Five lines come up through the top of a column and turn level toward a drag chain. They need a small hood over the bend. Datum: the middle of the opening in the column's cap; x toward the chain, z up from the cap.

The opening is 22 long in x and 29 wide. The cap has M3 threads at x -5, y ±19, and runs from x -21 to 16; beyond it the beam's top lies level with it. The lines are 3 to 5 mm thick and lie side by side over 24 mm, their middles 5.5 above the cap. From x 20 to 41 they rise by 4 and swing by 6 toward -y, to the clamp on the chain's fixed end. The foot of that end starts at x 35. The robot's head comes as near as x 35, with its rubber stop squeezed. Glue may drip here, and sleeves brush past. 200 a year.

The hood has to cover the opening on three sides and leave the fourth free for the lines. It is a block 45 x 46 x 11 mm, pocketed from below and open toward the chain. It runs from x -17 to 28, so it hides the turn and stays 7 mm short of the chain's foot and of the head.

The pocket is 30 mm wide and 9.5 mm high. Over the cap the lines need 24 mm and 8 mm, so they lie loose. At the mouth they have risen by 1.5 mm and swung by 2.3 mm: they clear the side by about 0.5 mm, but the 5 mm lines just touch the roof's edge. With 4.5 mm free below them they are not pinched. The roof is 1.5 mm. Left sharp, the mouth's edges would chafe the lines and the top edges would catch sleeves, so all of them have a 0.5 mm chamfer. Between its two chamfers the roof's end face is still 0.5 mm high.

At 200 a year a moulding tool would not pay for so small a piece, and a folded sheet would need extra tabs for its screws. Milled from 6061, the solid sides take two M3 screws straight down through the full height, clear of the pocket by 2.3 mm. Inner corners have a 4.5 mm radius, so a stout cutter clears the pocket quickly. It is anodised against glue and wear.

The model, in FreeCAD:

```python
"""Cable cover. Turns the cables from the column toward the chain. x = 0 is the outside of its closed end, at x -17 from the middle of the cap's opening; z = 0 lies on the cap."""

import FreeCAD as App
import Part
from FreeCAD import Vector

CLEARANCE = {2.5: 2.9, 3: 3.4, 4: 4.5, 5: 5.5, 6: 6.6, 8: 9}
DUCT_SIZE = (45, 46, 11)
DUCT_SCREW = (12, 19)
DUCT_EDGE = 0.5                         # chamfer where lines and sleeves touch


def pm(half, middle=0):
    return (middle - half, middle + half)


def rounded(xs, ys, zs, radius):
    """A box over spans of x, y and z with rounded upright edges."""
    box = Part.makeBox(xs[1] - xs[0], ys[1] - ys[0], zs[1] - zs[0], Vector(xs[0], ys[0], zs[0]))
    upright = [e for e in box.Edges if e.BoundBox.XLength < 0.01 and e.BoundBox.YLength < 0.01]
    return box.makeFillet(radius, upright)


length, width, height = DUCT_SIZE
cover = rounded((0, length), pm(width / 2), (0, height), 2)
cover = cover.cut(rounded((3, length + 10), pm(15), (0, height - 1.5), 4.5))

# The mouth's two sides and its roof; the top edges are taken before the screw holes are there
mouth = [e for e in cover.Edges
         if e.CenterOfMass.x > length - 0.01 and abs(e.CenterOfMass.y) < 16 and e.CenterOfMass.z < height - 1]
top = [e for e in cover.Edges if e.CenterOfMass.z > height - 0.01]
cover = cover.makeChamfer(DUCT_EDGE, top + mouth)

for y in pm(DUCT_SCREW[1]):
    cover = cover.cut(Part.makeCylinder(CLEARANCE[3] / 2, height, Vector(DUCT_SCREW[0], y, 0)))

result = cover
Part.show(result)
```
